- Closes the cut end of an aluminium handle on a cupboard door, so that no sharp edge meets a hand.
- Datum: the end face of the handle's channel, and the channel's back.
- Channel: 21 mm deep, 30 high, walls 1.5, front corners 2.5 radius. Its front has a slot 20 mm high, centred, where fingers go in.
- The door's side edge lies 3 mm beyond the channel's end; the cap should finish flush with it. The door's back lies 1.5 mm in front of the channel's back, and the cap should not reach behind it.
- Load: knocks, and a fingernail that tries to pry it off.
- Kitchen grease and wiping.
- Both the left and the right end need one: 6,000 a year.

At 6,000 a year a small mould pays, and one mould is cheaper than two, so the cap is the same above and below its middle. Turned over, it fits the other end. The material is ABS, which glues well.

The plate is 3 mm thick, to reach the door's side. It is 30 mm high but only 19.5 deep, so it ends flush with the door's back. Its outer edges are rounded by 1.5 mm.

That leaves the cut end of the channel's back wall bare, 1.5 mm wide, and at the plate's round back corners a little of the top and bottom walls too. Left as sawn, these edges could cut a hand when the door is open, and the cap can't cover the back wall without reaching behind the door's back. So the handle's designer is asked to have the bare cut edges rounded by 0.5 mm at both ends before the caps are glued on, also on the leg that runs 20 mm down from the back wall behind the door. The walls are 1.5 mm thick, which is enough for that.

A plug 6 mm long goes into the channel and is glued, with 0.15 mm of room on each side for glue. It is a U with 1.5 mm walls, open toward the finger slot. Its arms stand 23.7 mm apart, so they hide behind the lips of the 20 mm slot.

The plug tapers by 0.7 degrees and has no undercut, so a plain two-plate mould, parted at the plate's inner face, releases it.

The part in OpenSCAD (millimetres):

```openscad
// Pull cap. One cap fits both ends: a plate that ends flush with the door's back,
// and a U-shaped plug that is glued into the channel.
//
// The origin is the middle of the channel's end face, 10.5 mm in front of the
// channel's back; x points to the back, and z out of the channel.

$fn = 96;

pull_d = 21;
pull_h = 30;
pull_wall = 1.5;
pull_r = 2.5;
cap_t = 3;
cap_r = 1.5;
plug_l = 6;
plug_play = 0.15;
plug_taper = 0.7;
channel_r = 0.8;

plug_d = pull_d - 2 * (pull_wall + plug_play);
plug_h = pull_h - 2 * (pull_wall + plug_play);

eps = 0.01;

// hull of the child, put at the centres of a rectangle's rounded corners
module rounded(size, r) {
    hull()
        for (x = [-1, 1], y = [-1, 1])
            translate([x * (size.x / 2 - r), y * (size.y / 2 - r), 0])
                children();
}

// rounded block from z = bottom to z = top; size and r hold at z = 0,
// and the sides move out by slope per mm of height
module drafted(size, r, bottom, top, slope) {
    rounded(size, r)
        translate([0, 0, bottom])
            cylinder(h = top - bottom, r1 = r + bottom * slope, r2 = r + top * slope);
}

module cap() {
    translate([-pull_wall / 2, 0, 0])
        rounded([pull_d - pull_wall, pull_h], pull_r)
            rotate_extrude()
                intersection() {
                    square([pull_r, cap_t]);
                    hull() {
                        square([pull_r, cap_t - cap_r]);
                        square([pull_r - cap_r, cap_t]);
                        translate([pull_r - cap_r, cap_t - cap_r])
                            circle(r = cap_r);
                    }
                }
}

// the plug
module plug() {
    slope = tan(plug_taper);
    difference() {
        drafted([plug_d, plug_h], pull_r - pull_wall + 0.2, -plug_l, eps, slope);
        // channel
        translate([-pull_wall, 0, 0])
            drafted([plug_d, plug_h - 2 * pull_wall], channel_r,
                    -plug_l - eps, 2 * eps, -slope);
    }
}

union() {
    cap();
    plug();
}
```
